A toy quadcopter needs a skin for its front and belly. In mm: x from the middle, y rearward from the arms, z from the floor.

- It slides on from ahead over a frame 29.2 wide, y -26 to 26, up to z 103, and a board 32 wide that starts at y -23 with parts up to z 111.3.
- The arms are already on the frame and leave through both sides. With their clamps and bosses they take up y -14 to 13, z 76 to 105.7.
- Five 2.3 screws clamp the belly to the frame at (±10.5, ±13) and (0, -6).
- A rear cover meets it at y -3: half width 20.2, top z 126.3.
- Trim plates close part of both sides. Their front edges pass y -39, z 69.4; y -46, z 79.5; y -45, z 97; and y -34.5, z 105.5, and need backing.
- A snap-in socket, 9.8 x 4.4, goes through the belly at (1, -18).
- A hook 12 wide grips the belly's edge at y 20.7. Behind it a door 18 wide swings on 2.4 pegs, axis y 26.65, z 64.05, which the belly supports out to x ±10.8.
- It meets twigs and furniture and must not crack.
- 50,000 a year.

Polypropylene, 0.8 mm thick and up to about 1.4 mm in the belly, dents and springs back where a stiffer plastic would crack. The outer edges are rounded to 2.6 mm.

Because the skin slides on from ahead, everything inside must open toward the tail. That also suits the mould: the part is drawn forward off one core, with 0.6 degrees of draft along the belly's inner face. The core fills the side openings too, so they need no slides. One slide from below forms the belly's outer face and its holes.

The belly runs back to y 29 and passes under the door's pegs, so it closes their bearing without another part. A stepped notch, 12.6 mm wide at the hook and 18.6 mm at the door, lets both through. The socket's hole is 10.0 x 4.6 mm, 0.1 mm clear all round. Two ribs inside each cheek reach behind the trim plate's front edge and keep it flush.

The model, in FreeCAD:

```python
"""Nose."""

import math
import FreeCAD as App
import Part
from FreeCAD import Vector

WALL, SKIN = 0.95, 0.8  # SKIN: the polypropylene shells, which give in a crash
FINE_DRAFT = 0.6  # ribs, bosses, bores and long walls
BIG_CLEAR_D = 2.5
NOSE_EDGE_R = 2.6
NOSE_Y, NOSE_LOW_Z, NOSE_HIGH_Z, NOSE_HALF, RIDGE_HALF = -67, 81, 93.5, 8, 6.5
CROWN_Y, CROWN_Z, CROWN_R, SHOULDER_ANGLE = -26, 126.2, 60, 35
BODY_HALF, CHEEK_Y, HOOD_END = 20, -32, -3
CHIN_Y, CHIN_HALF, CHIN_ANGLE, KEEL_Z, KEEL_HALF, KEEL_FULL_Y, KEEL_END, KEEL_RIM_Z = -33, 9, 50, 62, 15, -22, 29, 68.5
WINDOW = [(-39, 69.4), (-46, 79.5), (-45, 97), (-34.5, 105.5)]  # front edge of the side opening, y and z
PLATE_LUG_ZS = (82.5, 93.5)
CHASSIS_L = 26
SKID_SCREW_X = 10.5
SKID_SCREW_Y = 13
BRACKET_SCREW_Y = -6
HINGE_Y = CHASSIS_L + 0.65
HINGE_D = 2.4
DOOR_TAB_HALF = 9
PORT_W = 9.8
PORT_T = 4.4
PORT_X = 1
PORT_Y = -18
SOCKET_PLAY = 0.1
HOOK_HALF = 6
HOOK_Y = 21
UP = Vector(0, 0, 1)
ASTERN = Vector(0, 1, 0)
SIDES = (1, -1)
XY = (Vector(1, 0, 0), ASTERN)  # a plane is its two axes
YZ = (ASTERN, UP)


def sin(degrees):
    return math.sin(math.radians(degrees))


def cos(degrees):
    return math.cos(math.radians(degrees))


def tan(degrees):
    return math.tan(math.radians(degrees))


def outline(plane, points, height, inset=0):
    """A polygon at a height over a plane; a third number at a point rounds that corner. Inset is for convex ones."""
    u, v = plane
    base = u.cross(v) * height
    corners = [base + u * p[0] + v * p[1] for p in points]
    bends = []
    for k, corner in enumerate(corners):
        back = (corners[k - 1] - corner).normalize()
        ahead = (corners[(k + 1) % len(corners)] - corner).normalize()
        sine = back.cross(ahead).Length
        inward = (back + ahead) * (1 / sine)
        tip = corner + inward * inset
        if len(points[k]) > 2:
            radius = points[k][2] - inset
            reach = radius * (1 + back.dot(ahead)) / sine
            centre = tip + inward * radius
            middle = centre + (tip - centre).normalize() * radius
            bends.append((tip + back * reach, middle, tip + ahead * reach))
        else:
            bends.append((tip,))
    edges = []
    for k, bend in enumerate(bends):
        if len(bend) > 1:
            edges.append(Part.Arc(*bend).toShape())
        edges.append(Part.LineSegment(bend[-1], bends[(k + 1) % len(bends)][0]).toShape())
    return Part.Face(Part.Wire(edges))


def symmetric(half):
    """A list of points and its mirror image about the second axis."""
    return [*half, *[(-p[0], *p[1:]) for p in reversed(half) if p[0]]]


def prism(plane, points, start, length, inset=0):
    """An outline extruded along the plane's normal, from a start height."""
    u, v = plane
    return outline(plane, points, start, inset).extrude(u.cross(v) * length)


def carved(views, inset=0):
    """The body that has these outlines, each seen square to its plane; with inset, the room inside its walls."""
    body = None
    for plane, points in views:
        view = prism(plane, points, -200, 400, inset)
        body = body.common(view).Solids[0] if body else view
    return body


def keel_floor(y):
    """Height of the keel's inner face, which has draft toward the tail."""
    return KEEL_Z + SKIN + (KEEL_END - y) * tan(FINE_DRAFT)


def body_half(y):
    return BODY_HALF + (y - CHEEK_Y) * tan(FINE_DRAFT)


def cheek_half(y):
    return NOSE_HALF + (y - NOSE_Y) * (BODY_HALF - NOSE_HALF) / (CHEEK_Y - NOSE_Y)


def hood_edge(y):
    return WINDOW[-1][1] + (y - WINDOW[-1][0]) * tan(FINE_DRAFT)


def nose_skin(inset=0):
    """Ridge, shoulders, cheeks and chin, running on past the keel's end."""
    end, rise = KEEL_END + 10, (KEEL_END + 10 - CROWN_Y) * tan(FINE_DRAFT)
    floor = lambda y: KEEL_Z + (keel_floor(y) - SKIN - KEEL_Z) * inset / SKIN
    shoulder = lambda x, z: x * cos(SHOULDER_ANGLE) + z * sin(SHOULDER_ANGLE)
    chin = lambda x, z: x * cos(CHIN_ANGLE) - z * sin(CHIN_ANGLE)
    views = [(YZ, [(NOSE_Y, NOSE_LOW_Z), (CHIN_Y, floor(CHIN_Y)), (end, floor(end)), (end, CROWN_Z + rise), (CROWN_Y, CROWN_Z, CROWN_R), (NOSE_Y, NOSE_HIGH_Z)]),
             (XY, symmetric([(cheek_half(NOSE_Y - 4), NOSE_Y - 4), (BODY_HALF, CHEEK_Y, 30), (body_half(end), end + 2)]))]
    for side in SIDES:
        for angle, profile in (
            (SHOULDER_ANGLE, [(NOSE_Y - 5, shoulder(RIDGE_HALF, NOSE_HIGH_Z - 4)), (CROWN_Y, shoulder(RIDGE_HALF, CROWN_Z), CROWN_R * 1.45), (end + 4, shoulder(RIDGE_HALF, CROWN_Z) + rise)]),
            (-CHIN_ANGLE, [(NOSE_Y - 5, chin(RIDGE_HALF - 0.4, NOSE_LOW_Z + 2.8)), (CHIN_Y, chin(CHIN_HALF, KEEL_Z), 20), (KEEL_FULL_Y, chin(KEEL_HALF, KEEL_Z), 20), (end + 4, chin(KEEL_HALF, KEEL_Z) + rise)]),
        ):
            normal = Vector(side * cos(angle), 0, sin(angle))
            views.append(((ASTERN, normal), [*profile, (profile[-1][0], -200), (profile[0][0], -200)]))
    body = carved(views, inset)
    return body.makeFillet(NOSE_EDGE_R - inset, body.Edges)


def side_opening():
    """Right through the nose from side to side, and open toward the tail."""
    return prism(YZ, [*WINDOW, (HOOD_END, hood_edge(HOOD_END)), (HOOD_END, 170), (80, 170), (80, 20), (KEEL_END, 20), (KEEL_END, KEEL_RIM_Z)], -60, 120)


def belly_screws():
    return [*[(x * SKID_SCREW_X, y * SKID_SCREW_Y) for x in SIDES for y in SIDES], (0, BRACKET_SCREW_Y)]


def keel_holes():
    """For the camera's socket, the belly screws, and a notch for the bracket's hook and the door's swing."""
    under, door_y, wide, long = KEEL_Z - 1, HINGE_Y - HINGE_D / 2 - 0.4, PORT_W / 2 + SOCKET_PLAY, PORT_T / 2 + SOCKET_PLAY
    socket = Part.makeBox(2 * wide, 2 * long, 2.8, Vector(PORT_X - wide, PORT_Y - long, under))
    notch = symmetric([(HOOK_HALF + 0.3, HOOK_Y - 0.3), (HOOK_HALF + 0.3, door_y), (DOOR_TAB_HALF + 0.3, door_y), (DOOR_TAB_HALF + 0.3, KEEL_END)])
    return [socket, prism(XY, notch, under, 2.8), *[Part.makeCylinder(BIG_CLEAR_D / 2, 2.8, Vector(x, y, under)) for x, y in belly_screws()]]


def plate_lugs():
    """Ribs inside the cheeks, which reach behind the front edge of each side plate."""
    y = WINDOW[1][0]
    face = cheek_half(y) - WALL / cos(20) - 0.05
    draft = 13 * tan(FINE_DRAFT)
    skin = nose_skin(SKIN / 2)
    lugs = []
    for z in PLATE_LUG_ZS:
        lug = Part.makeWedge(face - 2, y - 10, z - 0.55, z - 0.55 + draft, face - 2 + draft,
                             face + 0.1, y + 3, z + 0.55, z + 0.55 - draft, face + 0.1 - draft)
        lugs.append(lug.common(skin).Solids[0])
    return both_sides(lugs)


def both_sides(shapes):
    return [*shapes, *[shape.mirror(Vector(0, 0, 0), Vector(1, 0, 0)) for shape in shapes]]


nose = nose_skin()
nose = nose.cut(nose_skin(SKIN))
nose = nose.cut(side_opening())
nose = nose.fuse(plate_lugs()).removeSplitter()
nose = nose.cut(keel_holes())

result = nose
Part.show(result)
```
